Design the rod that links the knee of a walking exoskeleton to its length-adjustable shin. Heights are measured down from the shoulder of the knee's arm.

- Knee's arm: a 15.96 mm spigot, 28 mm long, with a 0.8 mm fillet at its shoulder. The rod is bonded on, and a 3 mm pin enters from the outer side at 20 mm.
- Shin: two clamps with 20.04 mm bores, each 18 mm long, centred at 120.5 and 184.5 mm in the shortest setting. Both slide down together by 70 mm.
- The shin must not come off the rod when the clamps are loose.
- Bending: 35 Nm fore and aft at the spigot's end.
- The shin's closed end lies at 298 mm in the shortest setting.
- 120 a year, used indoors.

Spigot and clamps ask for 16 mm inside and 20 mm outside, which is a stock size of drawn tube. In 6061-T6 it needs sawing, facing and drilling, and its two fits must be sized: drawn tube can be some 0.1 mm off in diameter, and spigot and clamps each leave only 0.04 mm. Use lengths whose bore is no wider than 16.1 mm, which the bond still fills, ream the top 30 mm to 16 mm where it is tighter, and turn the outside down to 20 mm where it is over. Its section modulus is 464 mm³, so 35 Nm gives 75 MPa, well under a yield of some 240.

The rod is 272 mm long. A cross hole at 265.5 mm takes a 4 mm pin that stands out on both sides. At full extension the lower clamp ends at 263.5 mm, just where the pin begins, so it cannot slide off. No bending reaches the tube below that clamp, so the hole costs no strength.

The 3 mm hole near the top goes through the outer wall only. It lies on the neutral line of the fore-and-aft bending. The mouth is countersunk by 1 mm to clear the spigot's fillet.

CAD program (FreeCAD, mm):

```python
"""Shin rod. Z points up the rod and X outward; the origin is on the knee axis, 43 mm above the shoulder of the knee's arm."""

import FreeCAD as App
import Part
from FreeCAD import Vector

ROD_D, ROD_BORE = 20, 16
END_GAP = 0.5
PIN_PRESS = 0.02
WALL = 2
SHIN_TOP = -48
SHIN_LOW = -343
DOME_H = 47
SHIN_CHANNEL = (SHIN_LOW + DOME_H + WALL + END_GAP, SHIN_TOP - DOME_H - WALL - END_GAP)
SPIGOT_TOP = -43
PIN_Z = -63
CROSS_PIN = 4
CLAMP_LONG = 18
SHIN_CLAMPS, SHIN_TRAVEL = [sum(SHIN_CHANNEL) / 2 + s * 32 for s in (1, -1)], 70
ROD_STOP_Z = SHIN_CLAMPS[1] - (CLAMP_LONG + CROSS_PIN) / 2 - SHIN_TRAVEL  # a pin keeps the rod in the lower clamp
SHIN_ROD_END = ROD_STOP_Z - 6.5

ROD_MOUTH = 1

length = SPIGOT_TOP - SHIN_ROD_END
rod = Part.makeCylinder(ROD_D / 2, length, Vector(0, 0, SHIN_ROD_END))
rod = rod.cut(Part.makeCylinder(ROD_BORE / 2, length, Vector(0, 0, SHIN_ROD_END)))
rod = rod.cut(Part.makeCone(ROD_BORE / 2, ROD_BORE / 2 + ROD_MOUTH, ROD_MOUTH, Vector(0, 0, SPIGOT_TOP - ROD_MOUTH)))
rod = rod.cut(Part.makeCylinder((CROSS_PIN - PIN_PRESS) / 2, ROD_D + 2, Vector(0, -ROD_D / 2 - 1, ROD_STOP_Z), Vector(0, 1, 0)))
rod = rod.cut(Part.makeCylinder(3 / 2, 4 + 1, Vector(ROD_D / 2 - 4, 0, PIN_Z), Vector(1, 0, 0)))

result = rod.removeSplitter()
Part.show(result)
```
